Front of a phone clamp, 100,000 a year. The phone, 70 to 80 mm wide and up to 250 g, lies on it between a fixed lip, which belongs to this part, and a sliding jaw. Datum: lower edge y = 0, centreline x = 0, z toward the phone.

The back cover meets it at z = 4. Its posts end at z = 2.5, with 1.7 x 5 mm screws at x = ±41, y = 16 and 88, and x = ±7.5, y = 9.2 and 17.8. Those last four also hold a support arm: a 25 x 20.6 mm paddle between z = 1.8 and 6.2, with 4 mm holes and a 10 mm neck leaving downward.

The jaw's tongue is 56.2 mm wide, from z = 1.8 to 7.2. It travels 20 mm up from shut, when its gripping bar stands at y = 81. It has 3.3 mm slots at x = ±15, ending at y = 34.5 when shut. A window for the spring, 5.4 mm wide, runs right through it along x = 0, from y = 27 to 76 when shut. A 5 mm spring pushes up against this part at y = 73 with 4 to 14 N. The lip takes a foam pad, 50 x 13 x 3 mm.

I make it a shallow ABS tray, 98 x 96 mm with 1.6 mm walls, moulded so that every inner feature draws straight out of the back.

The lip stands 12.5 mm above the face over the full width. Its middle 56 mm rises to z = 28, which gives the pad a full backing. Up to z = 19.9 the lip is hollowed from behind into two walls, so it's stiff without a thick lump. The raised middle is solid, about 3.5 mm thick, and may show slight sink marks.

Inside, two guides at x = ±28.4 steer the jaw. A pair of 2.9 mm pins at y = 56 meets the ends of its slots after 20 mm, and the tray's front edge at y = 81 stops it when shut. A short rib takes the spring.

The bosses for the support arm are 3.8 mm across and pass through its holes. Wider collars round them set its depth. On the face, a panel sunk 0.3 mm and a raised arrow mark where the phone goes and which way the jaw moves.

The model, in CadQuery:

```python
"""Clamp plate."""

import math
import cadquery as cq

DRAFT = 0.6
BIG_BLEND, BIG_ROOT_BLEND = 0.8, 0.5  # radii of inside corners: between walls; at the root of a rib or boss
PILOT = 1.3
BOSS = 3.8
PLATE_HALF, PLATE_L, PLATE_SEAM, PLATE_T, PLATE_WALL = 49, 96, 4, 9, 1.6
LIP_W = 7.5
LIP_TOP = 21.5
JAW_HALF = 28
JAW_TOP = 28
JAW_FACE = 81
PANEL_FROM = 16
PANEL_TO = 55
PLATE_RELIEF = 0.3
ARROW_HALF, ARROW_FROM, ARROW_TIP, ARROW_BARS, ARROW_BAR_W = 7.5, 67.5, 74.5, (58.5, 63), 2
TONGUE_END = 24
SPRING_FOOT = 27
SPRING_L = 46
JAW_STOP_X = 15
JAW_STOP_Y = 56
PADDLE_SCREWS, PADDLE_T, NECK_W, CLAMP_JOINT = [(s * 7.5, y) for y in (9.2, 17.8) for s in (-1, 1)], 4.4, 10, 2.5
CLAMP_SCREWS = [*PADDLE_SCREWS, *((s * 41, y) for y in (16, 88) for s in (-1, 1))]


def tan(degrees):
    return math.tan(math.radians(degrees))


def peg(x, y, root, tip, d, draft=DRAFT):
    """A round boss or hole, d across at its tip."""
    h, start, way = abs(tip - root), cq.Vector(x, y, root), cq.Vector(0, 0, tip - root)
    if draft:
        return cq.Workplane(obj=cq.Solid.makeCone(d / 2 + h * tan(draft), d / 2, h, start, way))
    return cq.Workplane(obj=cq.Solid.makeCylinder(d / 2, h, start, way))


def rib(x0, x1, y0, y1, root, tip, r=0.0, draft=DRAFT, edge=0.0):
    """A rib, block or pocket with these sizes at its tip; r rounds its corners and edge its tip."""
    h = abs(tip - root)
    more = h * tan(draft)
    outline = cq.Sketch().rect(abs(x1 - x0) + 2 * more, abs(y1 - y0) + 2 * more)
    if r:
        outline = outline.vertices().fillet(r + more)
    plane = cq.Plane(((x0 + x1) / 2, (y0 + y1) / 2, root), (1, 0, 0), (0, 0, tip - root))
    solid = cq.Workplane(plane).placeSketch(outline).extrude(h, taper=draft)
    return solid.faces(">Z" if tip > root else "<Z").edges().fillet(edge) if edge else solid


def flared(feature, floor, radius):
    """A rib or boss that hangs from a flat floor at this height, with a blend all round its root."""
    size = feature.val().BoundingBox()
    ground = (
        cq.Workplane("XY", origin=(size.center.x, size.center.y, floor))
        .box(size.xlen + 6, size.ylen + 6, 2, centered=(True, True, False))
    )
    root_edges = cq.selectors.BoxSelector(
        (size.xmin - 1, size.ymin - 1, floor - 0.01), (size.xmax + 1, size.ymax + 1, floor + 0.01)
    )
    return feature.union(ground).edges(root_edges).fillet(radius).cut(ground).union(feature)


def tray(less, z, edge):
    """The plate's outline, drawn in by less, from the seam to this height."""
    return rib(less - PLATE_HALF, PLATE_HALF - less, less, PLATE_L - less, PLATE_SEAM, z, 3 - less, 1.5, edge)


inner = PLATE_T - PLATE_WALL

# a shallow tray with the jaw's notch and guides and the notch for the support arm's neck
room = tray(PLATE_WALL, inner, BIG_BLEND)
for s in (-1, 1):
    guide = rib(s * (JAW_HALF + 0.4), s * (JAW_HALF + 1.9), TONGUE_END - 2, PLATE_L, PLATE_T, PLATE_SEAM)
    room = room.cut(flared(guide, inner, BIG_ROOT_BLEND))
plate = (
    tray(0, PLATE_T, 0.8)
    .cut(room)
    .cut(rib(-JAW_HALF - 0.4, JAW_HALF + 0.4, JAW_FACE, PLATE_L + 2, PLATE_SEAM - 1, PLATE_T + 0.1))
    .cut(rib(-NECK_W / 2 - 0.15, NECK_W / 2 + 0.15, -1, PLATE_WALL + 0.5, PLATE_SEAM - 1, PLATE_SEAM + PADDLE_T / 2 + 0.05))
)

# the hollow lip with the fixed jaw on it, and the sunk panel
plate = (
    plate.union(rib(0.5 - PLATE_HALF, PLATE_HALF - 0.5, 0.5, LIP_W, PLATE_T - 1, LIP_TOP, 2.6, 1, 0.8))
    .edges(cq.selectors.NearestToPointSelector((0, LIP_W, PLATE_T)))
    .fillet(BIG_BLEND)
)
plate = (
    plate.union(rib(-JAW_HALF, JAW_HALF, LIP_W - 3.6, LIP_W - 0.15, LIP_TOP - 1, JAW_TOP, 0.8, 1, 0.6))
    .edges(cq.selectors.NearestToPointSelector((0, LIP_W - 3.6, LIP_TOP)))
    .fillet(BIG_ROOT_BLEND)
)
plate = (
    plate.cut(rib(2.2 - PLATE_HALF, PLATE_HALF - 2.2, 2.1, LIP_W - 1.7, inner - 1, LIP_TOP - PLATE_WALL, 1, edge=BIG_BLEND))
    .cut(rib(-JAW_HALF - 1, JAW_HALF + 1, PANEL_FROM, PANEL_TO, PLATE_T + 1, PLATE_T - PLATE_RELIEF, 1, 10))
)

# the raised arrow under the jaw
arrow = (
    cq.Workplane("XY", origin=(0, 0, PLATE_T))
    .polyline([(-ARROW_HALF, ARROW_FROM), (ARROW_HALF, ARROW_FROM), (0, ARROW_TIP)])
    .close()
    .pushPoints([(0, y) for y in ARROW_BARS])
    .rect(2 * ARROW_HALF - 2, ARROW_BAR_W)
    .extrude(PLATE_RELIEF, taper=10)
)
plate = plate.union(arrow)

# screw bosses, the spring's seat and the jaw's stops
for x, y in CLAMP_SCREWS:
    plate = plate.union(flared(peg(x, y, inner + 0.2, CLAMP_JOINT, BOSS), inner, BIG_ROOT_BLEND))
for x, y in PADDLE_SCREWS:
    plate = plate.union(peg(x, y, inner, PLATE_SEAM + PADDLE_T / 2, 6))
plate = plate.union(rib(-2, 2, SPRING_FOOT + SPRING_L + 0.03, SPRING_FOOT + SPRING_L + 2, inner, 2))
for s in (-1, 1):
    plate = plate.union(flared(peg(s * JAW_STOP_X, JAW_STOP_Y, inner + 0.2, 2, 2.9), inner, BIG_ROOT_BLEND))
for x, y in CLAMP_SCREWS:
    plate = plate.cut(peg(x, y, 0, inner - 0.1, PILOT, 0))

result = plate
```
